We need the seat that a robot's cast base is bolted to, on top of a welded pedestal. Its upper face lies 450 mm above the floor. Below it, a square column, 203 mm across with 19 mm corner radii, is welded on, as is a rib on the middle of each column side that reaches 186 mm from the axis.

The base has a foot 400 mm square. Four M16 bolts at ±168 mm from the centre in both directions reach 23 mm below the foot, and two 10 mm dowels at ±144 mm across and 180 mm to one side reach 12 mm below it. The base tips with up to 4.4 kN m and twists with up to 7.4 kN m. The seat must be flat once the pedestal is finished. Yearly need: 600.

Welding pulls a plate out of flat, so the seat is made last. The blank is plasma cut from 25.4 mm S235, welded to the column, then faced to 24 mm, tapped and reamed. That leaves 1.4 mm to clean up.

The bolts thread straight into the plate: 23 mm of engagement is 1.4 diameters, and no nuts have to be held underneath.

Tipping over a corner, one bolt pulls 4.4 / 0.475 = 9.3 kN. It sits 102 mm outside the column's corner, where the plate is 288 mm wide across the diagonal, so even without the ribs the stress is 9,300 × 102 / (288 × 24² / 6) ≈ 34 MPa. Twisting asks 7.4 / (4 × 0.238) = 7.8 kN of friction at each bolt, or about 52 kN of clamping force at a friction of 0.15.

The dowel holes are 12 mm deep and blind, so the dowels can't drop through. At 396 mm square with 32 mm corners, the plate stays just inside the foot.

CAD program (CadQuery, mm):

```python
"""Top plate. z = 0 is its underside, 426 mm above the floor; the seat is the face at z = 24."""

import math
import cadquery as cq

DRILL_POINT = 140

TOP_SIDE = 396
TOP_R = 32
TOP_T = 24
FOOT_BOLTS = [(-168, -168), (-168, 168), (168, -168), (168, 168)]
FOOT_DOWELS = [(-144, -180), (144, -180)]
BOLT_D = 16
DOWEL_D, DOWEL_DEPTH = 10, 12
DOWEL_DRILL, DOWEL_DRILL_DEPTH = DOWEL_D - 0.2, DOWEL_DEPTH + 1

plate = (
    cq.Workplane("XY")
    .box(TOP_SIDE, TOP_SIDE, TOP_T, centered=(True, True, False))
    .edges("|Z")
    .fillet(TOP_R)
    .faces(">Z")
    .workplane(origin=(0, 0, TOP_T))
    .pushPoints(FOOT_BOLTS)
    .hole(BOLT_D)
)

# Reamed dowel hole over its deeper, pointed drill hole
r, core = DOWEL_D / 2, DOWEL_DRILL / 2
tip = DOWEL_DRILL_DEPTH + core / math.tan(math.radians(DRILL_POINT / 2))
dowel_hole = (
    cq.Workplane("XZ", origin=(0, 0, TOP_T))
    .polyline([
        (0, 0.5),
        (r, 0.5),
        (r, -DOWEL_DEPTH),
        (core, -DOWEL_DEPTH),
        (core, -DOWEL_DRILL_DEPTH),
        (0, -tip),
    ])
    .close()
    .revolve(360, (0, 0, 0), (0, 1, 0))
)
for x, y in FOOT_DOWELS:
    plate = plate.cut(dowel_hole.translate((x, y, 0)))

result = plate
```
